Please design the disc that shuts a spare CF200 port on an ultra-high vacuum chamber. We need 600 a year, one per port.

Measure from the port's axis and flat bolting face. Its 24 M8 bolts sit on a 231.8 mm circle, 15° apart, the first at 7.5°. Leak-test grooves lie at 90° and 270°. A copper gasket, 222.05 x 203.4 x 2 mm, goes between. The port bites it with an edge 216.9 mm across, 0.65 mm below the face, backed by a 20° slope falling outward to a 222.2 mm recess wall. Your side must mirror that bite.

The bolts leave 25 mm for the disc's thickness; the outside limit is 254 mm. Bolts pull 300 kN in all, and atmosphere adds 3.7 kN. Bakes reach 450 °C, without corrosive gas. Our lathe tools cannot cut the 20° slope.

Bolt pull governs the thickness. It acts 7.45 mm outside the biting edge, and a 24.6 mm solid disc keeps the bending near 36 MPa. 304L expands with copper during a bake and costs less than 316L, whose resistance to corrosive gas is not needed here.

The disc is turned from a forged blank of electroslag-remelted 304L. Rolled plate has inclusions along the face, and one could leak from vacuum to air through the ridge under the biting edge, which is only about 2 mm wide at its foot. The 20° slope and the recess wall are ground last, leaving concentric marks. A 0.1 mm flat on the edge lets its depth be gauged, and the floor, 1.2 mm down, clears the bitten gasket by 0.2 mm.

The 8.4 mm bolt holes come within 0.6 mm of the recess, so their chamfers are only 0.2 mm. Two 1.6 mm grooves rise from 4.6 mm deep at the rim to about 1.5 mm at the recess wall, just above the foot of the slope, so helium reaches the gasket and the sealing surface stays whole.

The part in build123d (millimetres):

```python
"""Blank flange, sealing side up.

The origin is the centre of the plain back; the port's bolting face meets the disc at Z = THICKNESS.
"The standard" below is ISO 3669, size CF200.
"""

from math import radians, tan
from build123d import *

OUTSIDE_D = 253.2
THICKNESS = 24.6
RIM_CHAMFER = 0.8  # the same at the plain back
RECESS_D = 222.2
RECESS_CHAMFER = 0.1  # breaks the mouth, so that no burr holds the lands apart
KNIFE_D = 216.9
KNIFE_DEPTH = 0.65  # each edge bites 0.35 into the gasket when the lands meet
TIP_FLAT = 0.1  # within the standard's tip radius of 0.15 at most; the depth is gauged on it
FLOOR_DEPTH = 1.2
CONE_ANGLE = 20  # to the face, from the tip to the recess wall; concentric marks only
FLANK_ANGLE = 30  # to the axis, within the standard's 2 to 40
ROOT_R = 0.1  # between the cone and the recess wall, 0.3 at most
FLOOR_R = 0.4  # at the foot of the inner flank
BOLT_COUNT = 24
BOLT_CIRCLE_D = 231.8
HOLE_D = 8.4
HOLE_CHAMFER = 0.2  # the same at the back
GROOVE_COUNT = 2
GROOVE_ANGLE = 90
GROOVE_WIDTH = 1.6
GROOVE_DEPTH = 4.6
GROOVE_R = 40
BOLT_PLACES = PolarLocations(BOLT_CIRCLE_D / 2, BOLT_COUNT, start_angle=180 / BOLT_COUNT).locations
KNIFE_Z = THICKNESS - KNIFE_DEPTH
FLOOR_Z = THICKNESS - FLOOR_DEPTH
CONE_D = KNIFE_D + TIP_FLAT
FLANK_D = KNIFE_D - TIP_FLAT
FLOOR_D = FLANK_D - 2 * (KNIFE_Z - FLOOR_Z) * tan(radians(FLANK_ANGLE))


def cone_z(diameter):
    """Height of the sealing cone at this diameter."""
    return KNIFE_Z - (diameter - CONE_D) / 2 * tan(radians(CONE_ANGLE))


with BuildPart() as flange:
    # Disc
    with BuildSketch():
        Circle(OUTSIDE_D / 2)
    extrude(amount=THICKNESS)
    chamfer(flange.edges().filter_by(GeomType.CIRCLE), RIM_CHAMFER)

    # Gasket recess: floor, inner flank, knife tip, sealing cone and wall
    foot, root = (FLOOR_D / 2, FLOOR_Z), (RECESS_D / 2, cone_z(RECESS_D))
    with BuildSketch(Plane.XZ) as recess:
        Polygon((0, FLOOR_Z), foot, (FLANK_D / 2, KNIFE_Z), (CONE_D / 2, KNIFE_Z), root,
                (RECESS_D / 2, THICKNESS - RECESS_CHAMFER), (RECESS_D / 2 + RECESS_CHAMFER, THICKNESS),
                (0, THICKNESS), align=None)
        fillet(recess.vertices().sort_by_distance(root)[0], ROOT_R)
        fillet(recess.vertices().sort_by_distance(foot)[0], FLOOR_R)
    revolve(axis=Axis.Z, mode=Mode.SUBTRACT)

    # Bolt holes, chamfered at the land and at the back
    for face in (Plane.XY.offset(THICKNESS), Plane.YX):
        with Locations(face), Locations(BOLT_PLACES):
            CounterSinkHole(HOLE_D / 2, HOLE_D / 2 + HOLE_CHAMFER, THICKNESS, 90)

    # Leak-test grooves
    with Locations((0, 0, THICKNESS - GROOVE_DEPTH + GROOVE_R)), PolarLocations(OUTSIDE_D / 2, GROOVE_COUNT, GROOVE_ANGLE):
        Cylinder(GROOVE_R, GROOVE_WIDTH, rotation=(90, 0, 0), mode=Mode.SUBTRACT)

result = flange.part
```
